Two of a toy quadcopter's four propellers turn clockwise, seen from above; this is that hand. 400,000 are needed a year.

- Shaft: plain, 1 mm across, standing 5 mm out of the motor. The propeller's underside sits 1.3 mm above the motor's face, and the shaft's end sets that height.
- Duty: 25 g of thrust (0.25 N) at 32,000 rpm for 1 mN m; 3 mN m at the peak.
- Room: the nearest wall at blade height is 24 mm from the axis.
- Fitted by hand without glue, and pulled off again for replacement.
- The other hand looks much the same and carries two marks; this one needs one mark that can be seen and felt.
- Blades hit furniture and fingers, so they should be light and tough.

A 44 mm propeller leaves 2 mm to the nearest wall. Two blades keep it light and simple to mould. PA6 is tough, and it fills a blade of 0.5 mm, which is what the outer part measures from 16 mm radius on.

- Each blade is cambered, up to 7 mm wide (6.6 mm seen from above), and twists from 24° at the root to 14° at the tip. Edges are 0.3 mm.
- The root is 0.9 mm thick where it leaves the hub. At 32,000 rpm a blade of about 0.065 g with its centre near 11 mm pulls with 8 N, or some 3 MPa over 2.5 mm² at the hub.
- The hub is 3.8 mm across and 5.5 mm high. Its blind bore is 1.06 mm with three flats 0.455 mm from the axis, which crush on the shaft. That grips without glue and tolerates small errors in the bore. The shaft bottoms after 3.7 mm and so sets the height.
- One pip on each blade marks the hand.

The part in build123d (millimetres):

```python
"""Propeller A, which turns clockwise; B is the other hand. z = 0 is its underside, 1.3 above the motor's face.
MOTOR_FACE and PROP_LOW are heights above the middle of the whole aircraft."""

import math
from build123d import *

DRAFT = 0.7
GRIP = 0.09  # interference of the bore's flats on the shaft, counted on the diameter
MOTOR_FACE = 10
SHAFT_D = 1
SHAFT_OUT = 5
PROP_D = 44
PROP_LOW = 11.3
HUB_D = 3.8
HUB_H = 5.5
HUB_BORE = 1.06
BLADE_Z = 2.3
CAMBER_R = 15
BLADE_T = 0.5  # as thin as PA6 fills, so that the blade thins no further toward its tip
BLADE_EDGE = 0.3
BLADE = [(1.2, 1.3, 24, 1), (4, 1.9, 24, 0.85), (7, 2.7, 23.5, 0.7), (10, 3.15, 22.5, 0.6), (13, 3.3, 20.5, 0.55), (16, 3.1, 18, BLADE_T), (18.5, 2.7, 16, BLADE_T),
         (20.3, 2.05, 15, BLADE_T), (21.4, 1.35, 14.5, BLADE_T), (PROP_D / 2, 0.6, 14, BLADE_T)]
AEROFOIL = [(-1, 0), (-0.9, 0.5), (-0.7, 0.9), (-0.4, 1), (0, 1), (0.4, 1), (0.7, 0.95), (0.9, 0.6), (1, 0)]
PIP = (0.8, 0.25, 1.5)  # one pip on each blade of propeller A, two on each of B: diameter, height, pitch
PIPS = {-1: 1, 1: 2}
PIP_R = (3.5, 7)  # the first pip's distance from the shaft: on a blade, and on the aircraft's arm under it (not used here)
LOW = (Align.CENTER, Align.CENTER, Align.MIN)


def up(z):
    return Plane.XY.offset(z)


def down(z):
    """A plane that looks down, with y as it is and x reversed."""
    return Plane((0, 0, z), x_dir=(-1, 0, 0), z_dir=(0, 0, -1))


def stud(d, start, end, draft=DRAFT):
    """A round post or core pin, d across at the height start, that narrows toward end."""
    length = abs(end - start)
    with BuildPart() as part:
        with Locations(up(start) if end > start else down(start)):
            if draft:
                Cone(d / 2, d / 2 - length * math.tan(math.radians(draft)), length, align=LOW)
            else:
                Cylinder(d / 2, length, align=LOW)
    return part.part


def blade(hand, above=0, below=0, margin=0):
    """A twisted, cambered blade that thins from its root and toward its edges. hand 1 turns anticlockwise.
    With above or below: the slab of that height over or under its middle, wider by margin."""
    wires, foil = [], sorted((hand * u, share) for u, share in AEROFOIL)
    for x, chord, angle, thickness in BLADE:
        middle = [(y := u * (chord + margin), BLADE_Z + hand * y * math.tan(math.radians(angle)) - y * y / (2 * CAMBER_R), 0 if above or below else (BLADE_EDGE + share * (thickness - BLADE_EDGE)) / 2) for u, share in foil]
        top, low = (Edge.make_spline([(x, y, z + way * (half + more)) for y, z, half in middle], parameters=[u for u, _ in foil]) for way, more in ((1, above), (-1, below)))
        wires.append(Wire([top, Edge.make_line(top @ 1, low @ 1), low, Edge.make_line(low @ 0, top @ 0)]))
    return Solid.make_loft(wires)


hand = -1

with BuildPart() as prop:
    Cylinder(HUB_D / 2, HUB_H, align=LOW)
    fillet(prop.edges().group_by(Axis.Z)[-1], 1.3)
    with PolarLocations(0, 2):
        add(blade(hand))
        with Locations(*[(PIP_R[0] + k * PIP[2], 0) for k in range(PIPS[hand])]):
            add(stud(PIP[0], BLADE_Z, BLADE_Z + BLADE[1][3] / 2 + PIP[1], 3))
    with BuildSketch():  # three flats crush on the shaft, which bottoms in the bore
        Circle(HUB_BORE / 2)
        RegularPolygon((SHAFT_D - GRIP) / 2, 3, major_radius=False, mode=Mode.INTERSECT)
    extrude(amount=MOTOR_FACE + SHAFT_OUT - PROP_LOW, mode=Mode.SUBTRACT)
    add(stud(HUB_BORE + 0.4, 0, 0.3, 45), mode=Mode.SUBTRACT)

result = prop.part
```
